- Job: carries a 1 kg table-top device, stops it sliding, and covers a case screw that service staff must be able to reach again.
- Seat: a round blind hole in the underside, 11.2 mm across at its mouth and 11.0 mm at the bottom. It is 7.5 mm deep at four places and 7.0 mm at two. A screw well, 7.2 to 8 mm across, opens from its bottom.
- The rim round the mouth is 15.5 mm across.
- At the four corners the mouth must stand 4 mm above the table. The other two stand 0.5 mm higher and are there for a fall.
- Load: up to 60 N on one corner foot when somebody leans on the device. In a 750 mm fall the middle two share 3 J.
- It stands on smooth indoor tables.
- Six per device, 120,000 a year.

Grip, cushioning and a fit that can be pulled out again all point to rubber, so the foot is one compression-moulded piece in natural rubber.

The sole is 13.5 mm across and 4 mm thick, which sets the height and stays inside the 15.5 mm rim. Its lower edge is rounded by 1.2 mm. That leaves a flat of 11.1 mm, or 97 mm², so 60 N gives 0.6 MPa.

The plug is 6 mm long and clears the bottom of the shallower seats by 1 mm. At 11.4 mm it is slightly oversize, and two rings of 12 mm do the gripping. A chamfer leads it in.

A tapered hollow of about 5.5 to 6 mm lets the plug give as it is pushed home, and thins the section so that it cures faster. The hollow stops 3 mm above the table, so the sole stays closed.

The part in OpenSCAD (millimetres):

```openscad
// Foot.

$fn = 96;

FOOT_D = 13.5;
FOOT_H = 4;
FOOT_SEAT = 11;

FOOT_FILLET = 1.2;
PLUG_D = FOOT_SEAT + 0.4;
PLUG_CHAMFER = 0.6;
TOP = FOOT_H + 6;
HOLE_D = 5.5;
HOLE_FLOOR = 3;
eps = 0.01;

// Radius of a drafted pin, boss or hole, d across at its tip, h away from that tip.
function peg_r(d, h, taper = 0.6) = d / 2 + h * tan(taper);

module base_profile() {
    hull() {
        square([FOOT_D / 2 - FOOT_FILLET, FOOT_H]);
        translate([0, FOOT_FILLET])
            square([FOOT_D / 2, FOOT_H - FOOT_FILLET]);
        translate([FOOT_D / 2 - FOOT_FILLET, FOOT_FILLET])
            circle(r = FOOT_FILLET);
    }
}

module plug_profile() {
    polygon([
        [0, FOOT_H],
        [peg_r(PLUG_D, TOP - FOOT_H), FOOT_H],
        [peg_r(PLUG_D, PLUG_CHAMFER), TOP - PLUG_CHAMFER],
        [PLUG_D / 2 - PLUG_CHAMFER, TOP],
        [0, TOP]
    ]);
}

module hole_profile() {
    polygon([
        [0, HOLE_FLOOR],
        [HOLE_D / 2, HOLE_FLOOR],
        [peg_r(HOLE_D, TOP + eps - HOLE_FLOOR, 2), TOP + eps],
        [0, TOP + eps]
    ]);
}

module foot() {
    rotate_extrude()
        difference() {
            union() {
                base_profile();
                plug_profile();  // plug
                for (z = [FOOT_H + 2, FOOT_H + 4])  // gripping rings
                    translate([FOOT_SEAT / 2 - 0.3, z])
                        circle(r = 0.8);
            }
            hole_profile();
        }
}

foot();
```
